We need the seal at the foot of a robot arm's turning column. It sits on a fixed collar and keeps oil and coolant that run down the column out of the base.

Take the collar's top face as z = 0, up positive. The collar is 136 mm outside. A centring ring stands on it, 127.95 mm outside, 123 mm inside and 2.5 mm high. The column carries a smooth, hard running face, 120 mm in diameter, from z = -4 to z = +6. It turns at up to 180°/s, either way, with a little grease. There is no pressure, only drips and mist. 300 a year.

Oil and coolant point to NBR, pressed in a two-plate mould. The section has no undercut along the axis, so it comes out straight.

The body is a ring of 128 mm bore that drops over the centring ring and is bonded to the collar. From it a thin edge reaches inward to 119 mm, which gives 0.5 mm of radial squeeze on the 120 mm face. It is 1.4 mm thick at the root and 0.8 mm at the tip, with 4.5 mm of free length, so it follows the column softly. Its root lies 1.1 mm above the centring ring, which leaves it room to bend.

Unbent, the tip lies at z = 4.2 to 5. The column goes in from above and takes it down by about √(4.5² − 4²) = 2.1 mm, so it runs at about z = 2 to 3, inside the running face. It must not be turned up, as it would then run off the top of that face at z = 6. Bent down, it leaves a gutter round the column in which some 2 mm of oil can stand. That presses with only 20 Pa, far less than the edge does. At 180°/s it rubs at 3.14 × 0.06 = 0.19 m/s, which is slow for greased rubber. The outside is 137 mm, just over the collar's edge, and a 2 mm radius on the upper corner lets drips run off.

The model, in CadQuery:

```python
"""Collar lip. Its thin edge runs greased on the column's running face, and keeps out what comes down the column."""

import cadquery as cq

COLLAR_D = 136
LIP_T = 5
TRACK_D = 120

LIP_D, LIP_BORE, LIP_EDGE = COLLAR_D + 1, TRACK_D - 1, 2
LIP_PILOT = 128

lip = (
    cq.Workplane("XZ")
    .moveTo(LIP_PILOT / 2, 0)
    .lineTo(LIP_D / 2, 0)
    .lineTo(LIP_D / 2, LIP_T - LIP_EDGE)
    .tangentArcPoint((LIP_D / 2 - LIP_EDGE, LIP_T), relative=False)
    .lineTo(LIP_BORE / 2, LIP_T)
    .lineTo(LIP_BORE / 2, LIP_T - 0.8)
    .lineTo(LIP_PILOT / 2, LIP_T - 1.4)
    .close()
    .revolve(360, (0, 0, 0), (0, 1, 0))
)

result = lip
```
